In a drone's suspension, each of three springs ends at the edge of a deck. This part stands on the deck and takes the spring's end.

- The deck's top is the datum, z = 0. Two M2.5 screws come up through it, 9 mm apart, and reach 5 mm into the part.
- The spring, a strip 15 mm wide, lies against the part's outer face, 4 mm outside the line of the deck screws. A stop angle lies over the strip.
- Two M2.5 screws, 8 mm apart at z = 11, pass through angle and strip and reach 7 mm into the part.
- At full travel the part is pulled up with about 100 N and tipped with about 2 N m.
- Fifteen a year; light, and simple enough for a student to make.

All that's asked is a square block with four threads, so I saw it from flat 6061-T6 bar and drill and tap it in a jig. A bent angle would be lighter, but it would flex under the tipping load and soften the spring's root.

The block is 16 mm wide, to back the whole 15 mm strip, and 8 mm thick, which puts the deck screws in its middle and gives the 7 mm of cross screw a full thread. It stands 21 mm high.

Tipping is what loads the deck screws. The block pivots on its edge, 4 mm from them, so 2,000 / 4 / 2 = 250 N falls on each, plus 50 N of lift. On an M2.5 thread's 3.4 mm² that is about 90 MPa. The lower threads are 6 mm deep and their drill stops at 7.5 mm, about 2 mm below the cross holes, so the two pairs never meet.

The model, in OpenSCAD:

```openscad
// Stack post.

$fn = 96;

SPRING_HOLE_X = 4;
POST_W = 16;
POST_T = 8;
POST_H = 21;
POST_SCREW_X = 4.5;
POST_SCREW_Z = -4;
POST_THREAD = 6;
POST_DRILL = 7.5;
DECK_T = 3;
DECK_Z = -18;
DECK_TOP = DECK_Z + DECK_T;
eps = 0.01;

module post() {
    difference() {
        translate([-POST_W / 2, -POST_T / 2, 0])
            cube([POST_W, POST_T, POST_H]);

        for (x = [-POST_SCREW_X, POST_SCREW_X])
            translate([x, 0, -eps]) {
                cylinder(h = POST_THREAD + eps, d = 2.5);
                cylinder(h = POST_DRILL + eps, d = 2.05);
            }

        for (x = [-SPRING_HOLE_X, SPRING_HOLE_X])
            translate([x, 0, POST_SCREW_Z - DECK_TOP])
                rotate([90, 0, 0])
                    cylinder(h = POST_T + 2 * eps, d = 2.5, center = true);
    }
}

post();
```
